Where a robot's forearm bolts to its arm housing, three parallel drive shafts cross the joint at up to 3,200 rpm and need steadying, one on the centre line and one 55 mm above and below it, each in a 20 × 42 × 12 mm ball bearing put in from the housing's side and free to float 0.5 mm. Measured from the joint face, both sides have a 204 mm round recess, 8 mm deep in the forearm and 8.5 mm in the housing, whose floor is open inside 188 mm, and the part must centre one on the other; the forearm offers M6 threads 86 mm to the left and right and a 6 mm dowel 86 mm above the centre. The space is dry, the bearings carry little load, the part must come out again for service, and 300 are needed a year.

One disc can do both jobs: hold the bearings and act as the spigot between the two castings. It is 16 mm thick, so it fills the forearm's recess and keeps 0.5 mm off the housing's floor, and the joint faces close first. Its diameter of 203.88 mm leaves 0.12 mm of play.

With so little load, 6061 bar is strong enough and quick to turn. The three seats are bored in one set-up, which keeps the shafts parallel and at their pitch.

Each seat is 12.5 mm deep for a 12 mm bearing, which gives the float. The remaining 3.5 mm forms a lip with a 36 mm hole. Between neighbouring seats 13 mm of metal is left. Two M8 threads, 50 mm from the centre, take a puller, since only 8 mm of smooth rim stands out of the forearm's close recess to grip.

CAD program (build123d, mm):

```python
"""Bearing plate. x points up, and z from the housing into the forearm; the joint face lies at z = 560."""

import math
from collections import namedtuple
from build123d import *

STOCK = 4  # machining allowance on castings
LEAD_IN = 1
SPIGOT_PLAY = 0.12  # comes off a large spigot
PITCH = {3: 0.5, 4: 0.7, 5: 0.8, 6: 1, 8: 1.25, 10: 1.5, 12: 1.75, 16: 2}
CLEAR = {3: 3.4, 4: 4.5, 5: 5.5, 6: 6.6, 8: 9, 10: 11, 12: 13.5, 16: 17.5}
DRILL_POINT, JIG_DRILL_POINT = 140, 118
DOWEL, DOWEL_FIT = {6: 20, 10: 32}, 0.03  # ISO 8734: length
END_PLAY = 0.5  # keeps a second face off its floor
Seat = namedtuple("Seat", "name face d depth cored fit over at", defaults=(0, False, STOCK, [(0, 0)]))
Holes = namedtuple("Holes", "name face at d depth kind through pitch", defaults=("drill", False, None))


def under(height, on=Plane.XY, x=0, y=0):
    """The plane at that height that looks against the frame's z."""
    return Plane(on.from_local_coords((x, y, height)), on.x_dir, -on.z_dir)


def outline(points, on=Plane.XY):
    """A sketch through (x, y) or (x, y, corner radius)."""
    flat = [p[:2] for p in points]
    clockwise = sum(a[0] * b[1] - a[1] * b[0] for a, b in zip(flat, flat[1:] + flat[:1])) < 0
    with BuildSketch(on) as sketch:
        Polygon(*(flat[::-1] if clockwise else flat), align=None)
        for x, y, radius in (p for p in points if len(p) == 3):
            fillet(sketch.vertices().sort_by_distance((x, y, 0))[0], radius)
    return sketch.sketch


def turn(profile, on=Plane.XY, mode=Mode.ADD, angle=360):
    """Revolves (radius, height) about the frame's z."""
    revolve(outline(profile, Plane(on.origin, on.x_dir, -on.y_dir)), Axis(on.origin, on.z_dir), angle, mode=mode)


def drilled(holes):
    """Diameter and full depth of the drill that opens these holes."""
    pitch = holes.pitch or PITCH.get(holes.d)
    if holes.kind == "tap":
        return round(holes.d - pitch + 0.01, 1), holes.depth + (0 if holes.through else 3 * pitch)
    if holes.kind == "ream":
        return round(holes.d) - 0.3, holes.depth + (0 if holes.through else 0.5)
    return holes.d, holes.depth


def machine(*features):
    """Cuts seats and holes out of the part in hand."""
    cutters = []
    for f in features:
        r = f.d / 2
        if isinstance(f, Seat):
            mouth = [(r, -LEAD_IN), (r + LEAD_IN, 0), (r + LEAD_IN, 0.5), (0, 0.5)] if f.fit else [(r, f.over + 0.5), (0, f.over + 0.5)]
            profile = [(0, -f.depth), (r, -f.depth), *mouth]
        else:
            d, depth = drilled(f)
            point = [(0, -depth - d / 2 / math.tan(math.radians((DRILL_POINT if f.kind == "tap" else JIG_DRILL_POINT) / 2))), (d / 2, -depth)]
            step = [] if f.kind == "drill" else [(d / 2, -f.depth), (r, -f.depth)]
            profile = [*([(0, -f.depth - 1), (r, -f.depth - 1)] if f.through else point + step), (r, 1), (0, 1)]
        with BuildPart(mode=Mode.PRIVATE) as cutter:
            turn(profile)
        cutters += [cutter.solid().moved(f.face.location * Pos(*p)) for p in f.at]
    add(cutters, mode=Mode.SUBTRACT)


def ring(outer, inner, low, high, edge=0.5):
    """The profile of a plain ring or disc with its edges broken."""
    a, b = inner / 2, outer / 2
    outside = [(b - edge, low), (b, low + edge), (b, high - edge), (b - edge, high)]
    return outside + ([(a + edge, high), (a, high - edge), (a, low + edge), (a + edge, low)] if inner else [(0, high), (0, low)])


def turned(profile, *features):
    with BuildPart() as piece:
        turn(profile)
        for feature in features:
            machine(feature)
    return piece.part


def dowel_holes(face, at, d, through=0, tight=False):
    """The piece that keeps the dowels is reamed under size."""
    return Holes("dowels", face, at, d - DOWEL_FIT * tight, through or DOWEL[d] / 2 + 1, "ream", bool(through))


ARM_NOSE = 560
SHAFT_PITCH = 55
SHAFT_PLACES = [(SHAFT_PITCH, 0), (-SHAFT_PITCH, 0), (0, 0)]
JOINT_SPIGOT = 204
PLATE_THICK = 16
INNER_DOWEL = [(86, 0)]
PLATE_SCREWS = [(0, -86), (0, 86)]
BEARING = (20, 42, 12)  # 6004
SPIGOT_R = (JOINT_SPIGOT - SPIGOT_PLAY) / 2
PLATE_REAR, PLATE_FRONT = ARM_NOSE - PLATE_THICK / 2, ARM_NOSE + PLATE_THICK / 2
PLATE_PROFILE = ring(2 * SPIGOT_R, 0, PLATE_REAR, PLATE_FRONT, 1)
PLATE_FIXING = Holes("screws", under(PLATE_REAR), PLATE_SCREWS, CLEAR[6], PLATE_THICK, through=True)
PLATE_SEATS = [Seat("shaft ways", under(PLATE_REAR), 36, PLATE_THICK + 0.5, over=0, at=SHAFT_PLACES),
               Seat("bearing seats", under(PLATE_REAR), BEARING[1], BEARING[2] + END_PLAY, 36, True, at=SHAFT_PLACES)]
PLATE_JIG = [dowel_holes(under(PLATE_REAR), INNER_DOWEL, 6, PLATE_THICK), Holes("puller", under(PLATE_REAR), [(0, -50), (0, 50)], 8, PLATE_THICK, "tap", True)]

result = turned(PLATE_PROFILE, PLATE_FIXING, *PLATE_SEATS, *PLATE_JIG)
```
